- The turning body of a robot arm: it sits on the upright axis and carries the shoulder.
- Datum: the base's underside, on the upright axis, x forward.
- Below: a reducer case, 186 mm body and 221 mm flange, twelve M10 on 204 mm, seated at 375 mm. Its 130 mm square motor stands above it on the axis and must lift out.
- Shoulder axis: level, 260 mm forward, 675 mm up. The same reducer, seated 53 mm to the near side, its motor on the far side.
- A drum 456 mm across ends at 388 mm and must be kept dry from above.
- Into the drum from above go a conduit elbow with a 45.7 mm stub, four motor leads (two of 9 mm, two of 6 mm) in a grommet of 24 mm bore for a 30 mm hole, and a 5 mm pin that zeroes the upright axis.
- A stop dog, 36 mm diameter, is pressed in from below at 146 mm radius, where the face lies at 391 mm. It takes 36 kN, 35 mm below that face.
- Two M10 screws on the far side hold a hose mast.
- Shoulder peak torque 3,000 N m. Hosed down nightly. 40 a year.

Two reducer seats at right angles, a motor well and a roof over the drum make a shape for casting. I use A356, sand-cast on its side round two cores, with walls of about 11 mm. At 40 a year a sand pattern is the tooling that pays.

A 550 mm disc forms the roof and overhangs the drum by 47 mm all round. Three holes go through it over the drum, and each would let water in, so I shut all three. The four leads fill only 184 of the 452 mm² of their grommet's bore: elastic sealant fills the rest, and the grommet's rim is bedded on it too. The 5 mm hole for the zeroing pin gets a headed rubber plug from above, which must go back after each zeroing. The conduit elbow has 0.3 mm of play in its 46 mm way, and a bead of sealant round the stub closes that. The sealant must cure before the arm is hosed down, and is renewed whenever a lead or the elbow is changed. The two screw holes of the conduit's holder are blind, with about 6 mm of metal left under them. The motor stands in a 146 mm well, 8 mm clear on each side, open at the top. Water that gets in leaves by two 16 mm drains.

The shoulder is a ring 270 mm across round the 186 mm bore, with the reducer guided over 37 mm.

The dog decides its boss. With a 55 mm deep seat the moment at mid-seat is 36 × (35 + 27.5) = 2,250 N m. That gives 6M/dL² = 124 MPa, plus 18 from the force itself: 142 MPa, under the 165 MPa yield of the heat-treated alloy. A shallow seat would crush, so the boss is 60 mm wide and goes up into the cowl.

CAD program (FreeCAD, mm):

```python
"""Column."""

import math
import FreeCAD as App
import Part
from FreeCAD import Vector

SHOULDER_OUT = 260
SHOULDER_UP = 675
LIMITS = {"A2": (-155, 35)}
OVERRUN = 2
PITCH = {3: 0.5, 4: 0.7, 5: 0.8, 6: 1, 8: 1.25, 10: 1.5, 12: 1.75, 16: 2, 20: 2.5}
STOCK = 3
DRAFT = 1.5
LEAD_IN = 0.5
WIDE_PLAY = 0.04
BUFFER_H = 12
STOP_LUG_W = 24
STOP_LUG_Y = -89
ZERO_PIN = 5
CYCLO_125 = {"flange": 221, "pcd": 204, "count": 12, "screw": 10, "body": 186, "seat": 42}
DECK_Z = 333
LOOP_RS = (172, 196)
LOOP_ANGLES = (250, 258)
LOOP_TOP = 392
ROCKER_ANGLE = 215
DOG_R = 146
DOG_D = 36
DOG_Z = 391
DOG_SEAT = 55
DOG_BOSS = 60
A1_ZERO_R = 213
COLUMN_SEAT, DISC_R, DISC_Z, DISC_T, HEAD_R, HEAD_FAR, COLUMN_WALL, WELL = DECK_Z + CYCLO_125["seat"], 275, 396, 12, 135, 45, 11, 146
JOINT_Y = -95
HOUSING_Y = -87
COWL = [(402, -205, 190, -138, 138, 2.6), (450, -190, 172, -124, 124, 3), (500, -135, 155, -114, 114, 3.5), (560, -62, 140, -102, 102, 4), (610, 5, 138, -88, 88, 4),
        (665, 58, 160, -76, 62, 4), (730, 108, 190, -62, 36, 4), (775, 155, 215, -45, 22, 3)]
NECK = [(404, 30, 256, -100, 70, 3), (432, 30, 254, -88, 52, 3.5), (465, 30, 274, -82, 42, 4), (520, 30, 322, -80, 40, 4), (580, 34, 362, -78, 38, 4), (660, 80, 380, -74, 34, 4)]
LIFTING_LUG = [(158, 740), (158, 802), (205, 808), (216, 850), (272, 850), (286, 790)]
COLUMN_HOLDER = (-72, -170, 414)
HOLDER_TURN = -20
ELBOW_REACH = 82
HARNESS_D = 46
A2_BUFFER_R, A2_BUFFER_Y, FRONT_LUG = 148, -79.5, (34, 11)  # lug: thickness at root and tip
BLOCK_BUFFER, BLOCK_BUFFER_Y, BLOCK_BUFFER_SCREW = (45, 40, 30), -68, (0, 10)  # A2's lower stop; its screw lies beside the strip that is struck
COWL_FLOOR, COWL_DRAIN, DISC_CLIP = DISC_Z + 30, 16, 200  # DISC_CLIP: angle of the clip that carries the leads of A1 and A2
DISC_PAD, LUG_RECESS = (85, 135, -205, -165), (228, 262, 824, 840)
COLUMN_EARTH = (-180, 0, 397)  # under the disc
LEAD_HOLE, LEAD_HOLE_D, LEAD_HOLE_Z = (-150, 137), 30, 403  # for the leads of A1 and A2
DISC_EAR, NECK_PAD = (212, 244, 272, 24), [(150, 486), (173, 469), (223, 530), (200, 550)]  # ear: angle, from, to, height
MAST_1_AT, MAST_1_Y, MAST_1_LEAN, MAST_1_BOLTS = (-62, 445), 135, 5.7, 65
A2_ZERO_R = 117
A2_BLOCK_X = 160
NOSE_ZS = (6, 26)
HOLDER_BOLTS = [(0, -8), (0, 8)]

X, Y, Z = Vector(1, 0, 0), Vector(0, 1, 0), Vector(0, 0, 1)


def pos(x, y=0, z=0):
    return App.Placement(Vector(x, y, z), App.Rotation())


def rot(axis, angle):
    return App.Placement(Vector(0, 0, 0), App.Rotation(axis, angle))


XZ = rot(X, 90)  # its normal is -Y


def circle_of(count, pcd, start=0):
    return [polar(pcd / 2, start + 360 * k / count) for k in range(count)]


def polar(radius, angle):
    return radius * math.cos(math.radians(angle)), radius * math.sin(math.radians(angle))


def shifted(spots, u, v):
    return [(a + u, b + v) for a, b in spots]


def outline(corners, radius, inset=0):
    """A polygon with its corners rounded, then moved inward by inset."""
    area = sum(a[0] * b[1] - b[0] * a[1] for a, b in zip(corners, corners[1:] + corners[:1]))
    points = [Vector(u, v, 0) for u, v in (corners if area > 0 else corners[::-1])]
    arcs = []
    for k, p in enumerate(points):
        u = (p - points[k - 1]).normalize()
        w = (points[(k + 1) % len(points)] - p).normalize()
        nu, nw = Z.cross(u), Z.cross(w)
        corner = p + (nu + nw) * (inset / (1 + nu.dot(nw)))
        r = radius - inset if u.cross(w).z > 0 else radius + inset
        half = u.getAngle(w) / 2
        reach = r * math.tan(half)
        middle = corner + (w - u).normalize() * (r / math.cos(half) - r)
        arcs.append((corner - u * reach, middle, corner + w * reach))
    edges = []
    for k, arc in enumerate(arcs):
        edges.append(Part.LineSegment(arcs[k - 1][2], arc[0]).toShape())
        edges.append(Part.Arc(*arc).toShape())
    return Part.Wire(edges)


def span(u0, u1, v0, v1):
    return [(u0, v0), (u1, v0), (u1, v1), (u0, v1)]


def panel(width, height, radius):
    return outline(span(-width / 2, width / 2, -height / 2, height / 2), radius)


def prism(wire, z0, z1, place=App.Placement()):
    """Extrudes an outline from z0 to z1 along the normal of place."""
    solid = Part.Face(wire).extrude(Vector(0, 0, z1 - z0))
    return solid.transformed((place * pos(0, 0, z0)).toMatrix())


def tapered(corners, radius, z0, z1, taper, place=XZ):
    """A prism that narrows from z0 to z1."""
    inset = abs(z1 - z0) * math.tan(math.radians(taper))
    far = outline(corners, radius, inset).translated(Vector(0, 0, z1 - z0))
    solid = Part.makeLoft([outline(corners, radius), far], True, True)
    return solid.transformed((place * pos(0, 0, z0)).toMatrix())


def turn(profile, place=App.Placement()):
    """Revolves (radius, z) corners about the z axis of place."""
    face = Part.Face(Part.makePolygon([Vector(r, 0, z) for r, z in profile + profile[:1]]))
    return face.revolve(Vector(0, 0, 0), Z, 360).transformed(place.toMatrix())


def tube(bore, d, z0, z1):
    return [(bore / 2, z0), (d / 2, z0), (d / 2, z1), (bore / 2, z1)]


def across(x=0, z=0):
    """The place of a joint axis that runs along +y."""
    return pos(x, 0, z) * rot(X, -90)


def spline(points, start, end):
    """A cubic through points at the parameters 0, 1, 2..., with the given derivatives at its ends."""
    n = len(points) - 1
    poles = [points[0], points[0] + start / 3, *points[1:-1], points[-1] - end / 3, points[-1]]
    for _ in range(50):
        for k in range(1, n):
            a = 1 / 4 if k == 1 else 1 / 6
            b = 1 / 4 if k == n - 1 else 1 / 6
            poles[k + 1] = (points[k] - poles[k] * a - poles[k + 2] * b) * (1 / (1 - a - b))
    curve = Part.BSplineCurve()
    curve.buildFromPolesMultsKnots(poles, [4] + [1] * (n - 1) + [4], [float(k) for k in range(n + 1)], False, 3)
    return curve.toShape()


def section(z, x0, x1, y0, y1, n):
    """The outline across Z: x0 to x1 wide at the parting y = 0, y0 to y1 high, with draft. n: 2 an ellipse, 6 nearly square."""
    x, half, edges = (x0 + x1) / 2, (x1 - x0) / 2, []
    for high in (y1, y0):
        lean = min(math.tan(math.radians(DRAFT)) * abs(high), 0.6 * half)
        turns = [k * math.pi / 200 for k in range(201)]
        rise = [abs(math.sin(t)) ** (2 / n) if 0 < k < 200 else 0 for k, t in enumerate(turns)]
        fine = [Vector(x + (half - lean * r) * math.copysign(abs(math.cos(t)) ** (2 / n), math.cos(t)), high * r, z) for t, r in zip(turns, rise)]
        run = [0]
        for a, b in zip(fine, fine[1:]):
            run.append(run[-1] + (b - a).Length)
        points = [fine[0]]
        for k in range(1, 16):
            s = run[-1] * k / 16
            i = sum(1 for r in run if r <= s) - 1
            points.append(fine[i] + (fine[i + 1] - fine[i]) * ((s - run[i]) / (run[i + 1] - run[i])))
        points.append(fine[-1])
        start, end = [Vector(-lean, way * high, 0).normalize() * (run[-1] / 16) for way in (1, -1)]
        edges.append(spline(points, start, end))
    return Part.Wire(edges)


def even(rows):
    """Rows at even steps, on curves that pass through the given ones and never overshoot them."""
    steps = [math.hypot(b[0] - a[0], max(abs(v - u) for u, v in zip(a[1:5], b[1:5]))) for a, b in zip(rows, rows[1:])]
    rates = [[(v - u) / h for u, v in zip(a, b)] for a, b, h in zip(rows, rows[1:], steps)]
    slopes = [rates[0], *([2 * p * q / (p + q) if p * q > 0 else 0 for p, q in zip(a, b)] for a, b in zip(rates, rates[1:])), rates[-1]]
    out, count = [], min(max(round(sum(steps) / 18), 24), 44)
    for i in range(count):
        s, k = i * sum(steps) / (count - 1), 0
        while k < len(steps) - 1 and s > steps[k]:
            s, k = s - steps[k], k + 1
        t, h = s / steps[k], steps[k]
        out.append([(1 + 2 * t) * (1 - t) ** 2 * a + t * (1 - t) ** 2 * h * p + t * t * (3 - 2 * t) * b + t * t * (t - 1) * h * q for a, b, p, q in zip(rows[k], rows[k + 1], slopes[k], slopes[k + 1])])
    return out


def sculpt(rows):
    """A smooth solid along Z through rows (z, x0, x1, y0, y1, n)."""
    return Part.makeLoft([section(*row) for row in even(rows)], True, False, False, 8)


def inside(rows, wall):
    """The rows of the room behind a wall."""
    near = [(rows[max(k - 1, 0)], rows[min(k + 1, len(rows) - 1)]) for k in range(len(rows))]
    return [(r[0], *(r[i] + wall * math.hypot(1, (b[i] - a[i]) / (b[0] - a[0])) * (1 if i % 2 else -1) for i in range(1, 5)), r[5]) for r, (a, b) in zip(rows, near)]


def at(side, level, spots=((0, 0),)):
    """Places on the face that looks toward side ("+Z", "-Y", ...); a spot gives the other two coordinates, in order."""
    k = "XYZ".index(side[1])
    normal = (X, Y, Z)[k] * int(side[0] + "1")
    x_dir = Y if k == 0 else X
    turned = App.Rotation(x_dir, normal.cross(x_dir), normal, "ZXY")
    return [App.Placement(Vector(*spot[:k], level, *spot[k:]), turned) for spot in spots]


def on(frame, side, level, spots=((0, 0),)):
    return [frame * place for place in at(side, level, spots)]


def radial(angle, z, radius):
    return rot(Z, angle) * at("+X", radius, [(0, z)])[0]


def faced(places, size, over=STOCK + 1):
    """Clears a circle or a (width, height) rectangle down to the face."""
    if isinstance(size, tuple):
        return [prism(panel(*size, 10), 0, over, place) for place in places]
    return sunk(places, size, 0, over)


def seat(places, d, depth):
    """An H7 bore with a lead-in."""
    profile = [(0, -depth), (d / 2, -depth), (d / 2, -LEAD_IN), (d / 2 + LEAD_IN, 0), (0, 0)]
    return [turn(profile, place) for place in places]


def reamed(places, d, depth):
    deep = depth + 1
    profile = [(0, -deep - d / 2 * math.tan(math.radians(20))), (d / 2, -deep), (d / 2, 0), (0, 0)]
    return [turn(profile, place) for place in places]


def sunk(places, d, depth, over=0):
    return [turn(tube(0, d, -depth, over), place) for place in places]


def tapped(places, m, depth):
    core, deep = (m - PITCH[m]) / 2, depth + 2 * PITCH[m]
    profile = [(0, -deep - core * math.tan(math.radians(20))), (core, -deep), (core, -depth), (m / 2, -depth), (m / 2, 0), (0, 0)]
    return [turn(profile, place) for place in places]


def case_bolts(r):
    return circle_of(r["count"], r["pcd"], 180 / r["count"])


LEAD_CLIP_HX = 17.0  # from the bundle's axis to the screw
SHOULDER = (SHOULDER_OUT, SHOULDER_UP)
HOLDER_SEAT = pos(*COLUMN_HOLDER) * rot(Z, HOLDER_TURN)
HARNESS_HOLE = shifted([polar(-ELBOW_REACH, HOLDER_TURN)], *COLUMN_HOLDER[:2])[0]
MAST_1_SPOTS = shifted([(0, 0), polar(MAST_1_BOLTS, 90 + MAST_1_LEAN)], *MAST_1_AT)


def stop_lug(centre, angle, side, near, r0, r1, root=STOP_LUG_W, tip=STOP_LUG_W):
    """A buffer's lug from radius r0 to r1, its face near beside the ray at that angle; side: 1 if it lies counter-clockwise of the ray."""
    corners = [(r, side * (near + thick)) for r, thick in ((r0, 0), (r1, 0), (r1, tip), (r0, root))]
    return prism(outline(corners, 3), 0, -STOP_LUG_Y, XZ * pos(*centre) * rot(Z, angle))


def buffer_seat(centre, angle, side, near, r, y):
    return pos(centre[0], y, centre[1]) * rot(Y, -angle) * pos(r, 0, side * near) * rot(X, 90 + 90 * side)


A2_STOPS = [(SHOULDER, OVERRUN - LIMITS["A2"][0], 1, NOSE_ZS[1] + BUFFER_H), (SHOULDER, -OVERRUN - LIMITS["A2"][1], -1, BLOCK_BUFFER[2] - NOSE_ZS[0])]
A2_BUFFERS = [buffer_seat(*A2_STOPS[0], A2_BUFFER_R, A2_BUFFER_Y), buffer_seat(*A2_STOPS[1], A2_BLOCK_X, BLOCK_BUFFER_Y)]


def reducer_seat(r, centre, guide):
    floor = JOINT_Y + r["seat"]
    return [faced(at("-Y", HOUSING_Y, [centre]), r["flange"] + 52),  # rim
            sunk(at("-Y", HOUSING_Y, [centre]), r["flange"] + 3, floor - HOUSING_Y),  # room for the reducer's flange
            seat(at("-Y", floor, [centre]), r["body"] + WIDE_PLAY, guide),  # reducer pilot
            tapped(at("-Y", floor, shifted(case_bolts(r), *centre)), r["screw"], 2 * r["screw"] + 3)]  # reducer screws


DOG_PLACE = at("-Z", DOG_Z, [polar(DOG_R, ROCKER_ANGLE - 180)])
LOOP_END = pos(*polar(LOOP_RS[1], LOOP_ANGLES[1]), LOOP_TOP) * rot(Z, LOOP_ANGLES[1] + 90) * rot(X, 180)
DISC_CLIP_SEAT = rot(Z, DISC_CLIP) * pos(LOOP_RS[1], 0, LOOP_TOP) * rot(X, 180)
UNDER_PADS = [LOOP_END, DISC_CLIP_SEAT * pos(5, 0)]
COLUMN_CUTS = [
    faced(at("-Z", COLUMN_SEAT), 250, 7),  # A1 seat
    seat(at("-Z", COLUMN_SEAT), CYCLO_125["body"] + WIDE_PLAY, 55),  # A1 pilot
    tapped(at("-Z", COLUMN_SEAT, case_bolts(CYCLO_125)), 10, 23),  # A1 screws
    sunk(DOG_PLACE, DOG_D + 20, 0, DOG_Z - COLUMN_SEAT),  # stop dog's pad
    seat(DOG_PLACE, DOG_D, DOG_SEAT),  # stop dog's seat
    sunk(at("-Z", DISC_Z, [HARNESS_HOLE]), HARNESS_D, 20, 5),  # harness way: sealant closes it round the conduit elbow
    faced(at("-Z", COLUMN_EARTH[2], shifted([COLUMN_EARTH[:2]], 0, -12)), (22, 56), 7),  # earth pad
    tapped(at("-Z", COLUMN_EARTH[2], [COLUMN_EARTH[:2]]), 6, 11),  # earth screw
    sunk(at("-Z", LEAD_HOLE_Z, [LEAD_HOLE]), LEAD_HOLE_D + 10, 0, 12),  # grommet seat
    sunk(at("-Z", LEAD_HOLE_Z, [LEAD_HOLE]), LEAD_HOLE_D, 12),  # lead hole: its grommet is filled with sealant round the leads
    tapped(on(HOLDER_SEAT, "+Z", 0, HOLDER_BOLTS), 6, 12),  # conduit holder: blind, for the drum lies below
    sunk(at("-Z", DISC_Z, [(0, A1_ZERO_R)]), 16, 0, 5),  # A1 zero pad
    reamed(at("-Z", DISC_Z, [(0, A1_ZERO_R)]), ZERO_PIN, 18),  # A1 zero: meets the base's hole at A1 = -90; a rubber plug shuts it from above
    sunk(UNDER_PADS, 46, 0, STOCK + 1),  # pads of harness clamp and clip
    tapped(on(LOOP_END, "+Z", 0, HOLDER_BOLTS), 6, 12),  # harness clamp
    tapped(on(DISC_CLIP_SEAT, "+Z", 0, [(LEAD_CLIP_HX, 0)]), 5, 11),  # lead clip
    sunk([radial(angle, COWL_FLOOR + COWL_DRAIN / 4, 205) for angle in (162, 180)], COWL_DRAIN, 114),  # drains, which groove the cowl's floor
    tapped([A2_BUFFERS[0], A2_BUFFERS[1] * pos(*BLOCK_BUFFER_SCREW)], 6, 12),  # buffers
    *reducer_seat(CYCLO_125, SHOULDER, 40),
    reamed(at("-Y", HOUSING_Y, shifted([(-A2_ZERO_R, 0)], *SHOULDER)), ZERO_PIN, 8),  # A2 zero: meets the upper arm's hole at A2 = -90
    sunk(at("+Y", MAST_1_Y, MAST_1_SPOTS), 40, 0, STOCK + 1),  # mast pads
    tapped(at("+Y", MAST_1_Y, MAST_1_SPOTS), 10, 24)]  # mast screws


def column_head():
    near = HOUSING_Y - STOCK
    return turn([(0, near), (HEAD_R - 7, near), (HEAD_R - 2.5, near + 8), (HEAD_R, 0), (HEAD_R - 1.5, HEAD_FAR - 8), (HEAD_R - 9, HEAD_FAR), (0, HEAD_FAR)], across(*SHOULDER))


def mast_bosses():
    return [Part.makeCone(20, 17, MAST_1_Y + STOCK - 92, Vector(x, 92, z), Y) for x, z in MAST_1_SPOTS]


def dog_boss():
    top = DOG_Z + DOG_SEAT + 6
    return turn([(0, DISC_Z + 4), (DOG_BOSS / 2, DISC_Z + 4), (DOG_BOSS / 2, top), (0, top + 8)], pos(*polar(DOG_R, ROCKER_ANGLE - 180)))


def column_shell():
    top = DISC_Z + DISC_T
    shell = turn([(0, COLUMN_SEAT - STOCK), (117, COLUMN_SEAT - STOCK), (124, DISC_Z - 5), (DISC_R - 3, DISC_Z), (DISC_R, DISC_Z + 3), (DISC_R, top - 3), (DISC_R - 3, top), (0, top + 12)])
    parts = [sculpt(COWL), sculpt(NECK), column_head()]
    parts += [tapered(LIFTING_LUG, 6, 0, depth, 2) for depth in (50, -12)]
    parts += mast_bosses()
    parts.append(prism(panel(26, 84, 8), top, COLUMN_HOLDER[2], pos(COLUMN_HOLDER[0], -145)))
    parts.append(prism(outline(span(*DISC_EAR[1:3], -14, 14), 4), DISC_Z + 4, DISC_Z + 4 + DISC_EAR[3], rot(Z, DISC_EAR[0])))
    parts.append(tapered(NECK_PAD, 5, 72, 86, 5))
    parts.append(prism(outline(span(*DISC_PAD), 6), top, top + 11))
    for part in parts:
        shell = shell.fuse(part)
    shell = shell.cut(tapered(span(*LUG_RECESS), 6, 47, 52, -10))
    for stop, sizes in zip(A2_STOPS, ([A2_BUFFER_R + 14], [A2_BLOCK_X + BLOCK_BUFFER[0] / 2 + 2, *FRONT_LUG])):
        shell = shell.fuse(stop_lug(*stop, HEAD_R - 24, *sizes))
    shell = shell.fuse(dog_boss())
    for pad in UNDER_PADS:
        shell = shell.fuse(turn(tube(0, 40, -6, STOCK), pad))
    return shell.removeSplitter()


def column_cores():
    floor, bore = COWL_FLOOR, CYCLO_125["body"] / 2
    room = sculpt(inside([(floor, *COWL[1][1:])] + COWL[1:7], COLUMN_WALL))
    room = room.fuse(sculpt(inside(NECK[1:], COLUMN_WALL)))
    room = room.cut(turn(tube(0, 2 * HEAD_R - 16, -110, 110), across(*SHOULDER)))
    for x, z in MAST_1_SPOTS:
        room = room.cut(turn(tube(0, 30, 98, MAST_1_Y), across(x, z)))
    room = room.cut(dog_boss())
    half = WELL / 2
    room = room.fuse(prism(outline([(half + 2, 0), (half, half), (-half, half), (-half - 2, 0), (-half, -half), (half, -half)], 10), floor + 4, 740))  # well of the A1 motor
    room = room.fuse(turn(tube(0, 2 * (bore - STOCK), COLUMN_SEAT - 50, floor + 2)))
    shoulder = turn([(0, -130), (bore - 6, -130), (bore - STOCK, HOUSING_Y - STOCK), (bore - STOCK, -18), (bore + 12, -8), (bore + 12, HEAD_FAR), (bore + 10, HEAD_FAR + 40), (0, HEAD_FAR + 40)], across(*SHOULDER))
    return [room, shoulder]


# Ribs and bosses meet their walls without the pattern's fillets
casting = column_shell()
for core in column_cores():
    casting = casting.cut(core)
casting = casting.removeSplitter()
for tools in COLUMN_CUTS:
    casting = casting.cut(tools)

result = casting
Part.show(result)
```
